Hair winds toward the ends of a vacuum robot's roller and creeps into its bearings. A ring at each end should hold it back.

1. It is fixed to the outer face of the roller's end flange, 24 mm across, and turns with it at 1,150 rpm.
2. The chamber's end wall stands 3 mm from that face. It has a slot 9.2 mm wide, through which the roller's shaft passes.
3. At one end the shaft is a round boss of 8 mm, at the other a 3 mm pin. The same ring should serve both.
4. It must not brake the roller.
5. It works in dry dust, hair and some damp.
6. Number: 600,000 a year, two for each robot.

Felt catches loose hair in its fibres and does no harm if it touches the wall, so a flat ring, die cut from sheet and glued on, is enough.

Its thickness is 1.5 mm. That halves the 3 mm gap through which hair can pass, and leaves 1.5 mm free, so the felt doesn't rub.

The 20 mm outside covers the slot's width with more than 5 mm to spare on each side, and stays 2 mm inside the flange's edge, where it could be peeled off. The 9 mm bore goes over the 8 mm boss with 0.5 mm all round. At the pin end it is wider than needed, which is the price of a single ring.

The model, in build123d:

```python
"""Felt washer."""

import math
from build123d import *

SIDE = Plane.XZ


def flat(edges):
    face = Face(Wire(edges))
    return face if face.normal_at().Z > 0 else -face


def outline(*corners):
    """A sketch through corners (x, y), or (x, y, radius)."""
    points, runs = [Vector(c[0], c[1]) for c in corners], []
    for k, here in enumerate(points):
        a, b = (points[k - 1] - here).normalized(), (points[(k + 1) % len(points)] - here).normalized()
        r, half = corners[k][2] if len(corners[k]) > 2 else 0, math.radians(a.get_angle(b)) / 2
        runs.append([here + a * (r / math.tan(half)), here + (a + b).normalized() * (r / math.sin(half) - r), here + b * (r / math.tan(half))] if r else [here])
    edges = []
    for run, following in zip(runs, runs[1:] + runs[:1]):
        if len(run) > 1:
            edges.append(Edge.make_three_point_arc(*run))
        if (following[0] - run[-1]).length > 1e-6:
            edges.append(Edge.make_line(run[-1], following[0]))
    return flat(edges)


def turned(*corners):
    """A section in (r, z), revolved about z."""
    return Solid.revolve(SIDE * outline(*corners), 360, Axis.Z)


def ring(bore, outside, z0, z1):
    return turned((bore / 2, z0), (outside / 2, z0), (outside / 2, z1), (bore / 2, z1))


FELT_WASHER = (9, 20, 1.5)  # bore, outside, thickness

with BuildPart() as washer:
    add(ring(*FELT_WASHER[:2], 0, FELT_WASHER[2]))

result = washer.part
```
